Design the piston of a double-acting air cylinder with a 50 mm bore and a 25 mm stroke. It travels between two flat landing rings, 33 to 40 mm across and 46.5 mm apart, and at each end air arrives at the rim. Two 20 mm rods clamp it with about 12.5 kN: measured from its first face, one rod's shoulder bears at 11 mm and the other rod's end at 19.5 mm, with a 13.96 mm spigot passing between them. It carries a double-acting seal 50 x 40 x 3.2 mm, 5.4 mm high when free, and a split magnet ring 49 x 38 x 5 mm. The rods' bearings carry all side load. At 1.0 MPa the air pushes it with 1,649 N, and it stops 3.7 kg from 500 mm/s. The yearly need is 6,000.

The landing rings and the stroke fix the length: 46.5 - 25 = 21.5 mm. The piston is turned from 6061-T6 bar, with rim, grooves, web bore and the deeper recess cut in one holding so that the seal runs true to the rods.

It is 49.7 mm across, 0.15 mm clear of the bore all round, because the rods do the guiding. Recesses of 20 mm centre both rods and leave a web 8.5 mm thick. Each rod bears on about 116 mm² of it, so the clamp gives 12,500 / 116 = 108 MPa, which this alloy carries.

The seal groove is 40 mm at the root, which squeezes the seal from 5.4 to 5.0 mm, or 7%. That is light, to keep friction low. The magnet has its own groove, 5.2 mm wide.

Each end has a raised pad 37 mm across. The rim stands back 1 mm, so air can reach it when the piston has landed.

The part in FreeCAD (millimetres):

```python
"""Piston."""

import FreeCAD as App
import Part
from FreeCAD import Vector

BORE = 50
STROKE = 25
ROD_D = 20
BODY_L = 50.5 + STROKE
RING_DEPTH = 5.5  # from each end face of the cylinder's body to the collar, whose inner face carries the landing ring
COLLAR_L = 9
RELIEF = 1  # collar and piston stand back at their rims, to let the air in
CHAMFER = 0.5  # lead-ins
COLLAR_DEPTH = RING_DEPTH + COLLAR_L
PISTON_D = 49.7
PISTON_L = BODY_L - 2 * COLLAR_DEPTH - STROKE
PISTON_PAD_D = 37
RECESS_A = 11
RECESS_B = 2
MAGNET_AT = 4.5
MAGNET_GROOVE_D = 38
MAGNET_GROOVE_W = 5.2
SEAL_AT = 13
SEAL_GROOVE_D = 40
SEAL_GROOVE_W = 4
SPIGOT_D = 14


def half_section(*corners):
    """A face to revolve about z, from (diameter, z) corners."""
    points = [Vector(d / 2, 0, z) for d, z in corners]
    return Part.Face(Part.makePolygon(points + points[:1]))


def piston_face(recess):
    """(diameter, depth) corners of one end of the piston, from the web's bore out to the rim."""
    return [(SPIGOT_D, recess + CHAMFER), (SPIGOT_D + 2 * CHAMFER, recess), (ROD_D, recess), (ROD_D, CHAMFER), (ROD_D + 2 * CHAMFER, 0),
            (PISTON_PAD_D, 0), (PISTON_PAD_D + 2 * RELIEF, RELIEF), (PISTON_D - 2 * CHAMFER, RELIEF), (PISTON_D, RELIEF + CHAMFER)]


outline = half_section(*piston_face(RECESS_A), *[(d, PISTON_L - depth) for d, depth in reversed(piston_face(RECESS_B))])
piston = outline.revolve(Vector(0, 0, 0), Vector(0, 0, 1), 360)
for at, root, width in ((MAGNET_AT, MAGNET_GROOVE_D, MAGNET_GROOVE_W), (SEAL_AT, SEAL_GROOVE_D, SEAL_GROOVE_W)):
    groove = half_section((root, at), (BORE, at), (BORE, at + width), (root, at + width))
    piston = piston.cut(groove.revolve(Vector(0, 0, 0), Vector(0, 0, 1), 360))

result = piston
Part.show(result)
```
